- Fixed half of a plummer block housing. It holds a bearing's outer ring (52 mm sphere, 15 mm wide) over a flat frame.
- Datum: ring centre; x across, y up, z forward along the shaft. Frame top at y = -36.5.
- A clamping plate closes the housing from behind at z = 0. Two M8 cup square bolts at x = ±39.5, y = 0 enter from the front; necks 8 mm square, heads up to 20.65 mm.
- Frame bolts: M10 or M12 with 24 mm washers at x = ±52.5, z = 18.5; their spacing varies by ±3 mm.
- The ring must swivel 2° while loose and be gripped once clamped. It may lose 0.04 mm of play.
- Load at the ring centre: 3.6 kN across the shaft, or 720 N along it.
- Room: 150 mm wide, 80 mm above the frame.
- Dust and splashes. 50,000 a year; machining hours are short.

The seat, the upright and the foot can all come from one strip, so I press the bracket from 3.5 mm S355MC and zinc plate it. No face is machined.

The hole is flanged forward into a spherical half seat, ironed to 2.2 mm. Its parting face stands 0.05 mm off the ring's middle, so clamping pinches the ring slightly before the plates meet. The seat must hold ±0.02 mm on diameter, which takes a restrike.

The foot folds forward under the frame bolts. Thrust gives 720 × 34.75 = 25.0 N·m there. Over the 48 mm of strip under two washers that is 255 MPa, though two ribs stiffen the bend. S235 would be 9% past its yield of 235 MPa. S355MC yields at 355 MPa, which leaves the foot 28% below yield, and it takes the 3 mm bend. A load test must confirm it.

Slots of 18 × 13 mm take the spacing error, and a 135 mm foot keeps the washers supported. Square 9 mm holes stop the bolts turning. All holes for bolts are pierced after forming, so that bending cannot shift them.

CAD program (FreeCAD, mm):

```python
"""Bracket."""

import math

import FreeCAD as App
import Part
from FreeCAD import Vector

SPHERE_R = 26
SHAFT_HEIGHT, SHEET = 36.5, 3.5  # strip of S355MC: the thrust would bend a foot of S235
PINCH = 0.05
RIM, RIM_T, RIM_ROUND, ROOT_R, SEAT_BEND = 7.5, 2.2, 0.5, 1, 4  # the rim is flanged from a pierced hole, and ironed thinner
CROWN_R, EAR_R, KNEE_Y, KNEE_R = 36, 9.5, 6, 8
BOLT_X = 39.5
SQUARE, SQUARE_R = 9, 0.5  # takes the neck of a DIN 603 M8
FOOT_L, FOOT_W, FOOT_CORNER = 135, 31, 5
BEND_R = 3  # inside; this strip takes it
SLOT_X, SLOT_L, SLOT_W = 52.5, 18, 13  # slots and shaft height of a UCP 205, for M10 or M12 bolts
SLOT_Z = 18.5  # unlike a UCP's, the slots lie ahead of the bearing
RIB_X, RIB_HIGH, RIB_OUT, RIB_CREST, RIB_ROOT, RIB_FLANK = 28, 13.5, 7.4, 5, 2, 45
EDGE_ANGLE = math.acos((CROWN_R - EAR_R) / BOLT_X)  # the straight edges touch crown and ears
PEAK_Y, TIP_X = CROWN_R / math.sin(EDGE_ANGLE), CROWN_R / math.cos(EDGE_ANGLE)
ROOM = (160, 120, 50)  # larger than the pressing


def cut_and_blend(body, tool, radius):
    """Cut the tool from the body and round the edges where their surfaces cross."""
    shape = body.cut(tool).removeSplitter()
    edges = []
    for e in shape.Edges:
        middle = Part.Vertex(e.valueAt((e.FirstParameter + e.LastParameter) / 2))
        if all(s.Shells[0].distToShape(middle)[0] < 0.001 for s in (body, tool)):
            edges.append(e)
    return shape.makeFillet(radius, edges)


def rib_block(x, blend):
    """A rib across the bend, with a rounded crest."""
    apex = Vector(x, SHEET - SHAFT_HEIGHT + RIB_HIGH, PINCH + SHEET)
    along = Vector(0, -RIB_HIGH, RIB_OUT).normalize()
    down = Vector(0, -RIB_OUT, -RIB_HIGH).normalize()
    start = apex - along * (2 * RIB_HIGH)

    def at(u, v):
        return start + Vector(u, 0, 0) + down * v

    flank = math.radians(RIB_FLANK)
    crest_r = RIB_CREST - blend
    tip = RIB_CREST - crest_r / math.sin(flank)
    half = RIB_HIGH * math.tan(flank)
    u, v = crest_r * math.cos(flank), RIB_CREST - crest_r * math.sin(flank)
    crest = Part.Arc(at(-u, v), at(0, RIB_CREST - crest_r), at(u, v)).toShape()
    sides = Part.makePolygon([at(u, v), at(half, tip + RIB_HIGH), at(-half, tip + RIB_HIGH), at(-u, v)])
    return Part.Face(Part.Wire([crest] + sides.Edges)).extrude(along * (4 * RIB_HIGH))


def seat_block(skin):
    """The spherical seat, cut off flat at the rim."""
    radius = SPHERE_R + (RIM_T if skin else 0)
    rounding = RIM_ROUND if skin else 0
    z = RIM - rounding
    centre = Vector(math.sqrt((radius - rounding) ** 2 - z ** 2), 0, z)
    out = Vector(centre).normalize()
    start, end = Vector(radius, 0, 0), out * radius
    top = centre + Vector(0, 0, rounding)
    edges = [Part.Arc(start, (out + Vector(1, 0, 0)).normalize() * radius, end).toShape()]
    if skin:
        middle = centre + (out + Vector(0, 0, 1)).normalize() * rounding
        edges.append(Part.Arc(end, middle, top).toShape())
    edges += Part.makePolygon([top, Vector(0, 0, RIM), Vector(0, 0, 0), start]).Edges
    return Part.Face(Part.Wire(edges)).revolve(Vector(0, 0, 0), Vector(0, 0, 1), 360)


def front_room(skin):
    """The room in front of a pressing's parting face (skin 0) or of its outer face (skin SHEET)."""
    blend = SHEET - skin
    y, z = skin - SHAFT_HEIGHT, PINCH + skin
    room = Part.makeBox(*ROOM, Vector(-ROOM[0] / 2, y, z))
    bend = [e for e in room.Edges if e.BoundBox.YMax < y + 0.01 and e.BoundBox.ZMax < z + 0.01]
    room = room.makeFillet(BEND_R + blend, bend)
    for x in (-RIB_X, RIB_X):  # ribs across the bend
        room = cut_and_blend(room, rib_block(x, blend), RIB_ROOT + blend)
    return cut_and_blend(room, seat_block(skin), ROOT_R if skin else SEAT_BEND)


def pressing(outline):
    """A plate with half the seat and two square holes for the bolts' necks."""
    plate = outline.common(front_room(0)).cut(front_room(SHEET))
    for x in (-BOLT_X, BOLT_X):
        neck = Part.makeBox(SQUARE, SQUARE, RIM, Vector(x - SQUARE / 2, -SQUARE / 2, 0))
        neck = neck.makeFillet(SQUARE_R, [e for e in neck.Edges if e.BoundBox.ZLength > RIM / 2])
        plate = plate.cut(neck)
    return plate.removeSplitter()


side = [(FOOT_L / 2, -SHAFT_HEIGHT), (FOOT_L / 2, SHEET + BEND_R - SHAFT_HEIGHT), (TIP_X * (1 - KNEE_Y / PEAK_Y), KNEE_Y)]
points = [Vector(x, y, 0) for x, y in side + [(0, PEAK_Y)] + [(-x, y) for x, y in reversed(side)]]
outline = Part.Face(Part.makePolygon(points + points[:1])).extrude(Vector(0, 0, FOOT_W))
outline = outline.makeFillet(KNEE_R, [e for e in outline.Edges if abs(e.CenterOfMass.y - KNEE_Y) < 0.01])
outline = outline.makeFillet(CROWN_R, [e for e in outline.Edges if e.CenterOfMass.y > PEAK_Y - 0.01])

bracket = pressing(outline)
corners = [e for e in bracket.Edges if e.BoundBox.ZMin > FOOT_W - 0.01 and e.BoundBox.XLength < 0.01]
bracket = bracket.makeFillet(FOOT_CORNER, corners)

slot_r, slot_c = SLOT_W / 2, (SLOT_L - SLOT_W) / 2
a = Vector(slot_c, -SHAFT_HEIGHT, SLOT_Z - slot_r)
b = Vector(slot_c, -SHAFT_HEIGHT, SLOT_Z + slot_r)
c = Vector(-slot_c, -SHAFT_HEIGHT, SLOT_Z + slot_r)
d = Vector(-slot_c, -SHAFT_HEIGHT, SLOT_Z - slot_r)
slot = Part.Face(Part.Wire([
    Part.Arc(a, Vector(SLOT_L / 2, -SHAFT_HEIGHT, SLOT_Z), b).toShape(),
    Part.LineSegment(b, c).toShape(),
    Part.Arc(c, Vector(-SLOT_L / 2, -SHAFT_HEIGHT, SLOT_Z), d).toShape(),
    Part.LineSegment(d, a).toShape(),
])).extrude(Vector(0, SHEET, 0))
for x in (-SLOT_X, SLOT_X):
    bracket = bracket.cut(slot.translated(Vector(x, 0, 0)))

result = bracket.removeSplitter()
Part.show(result)
```
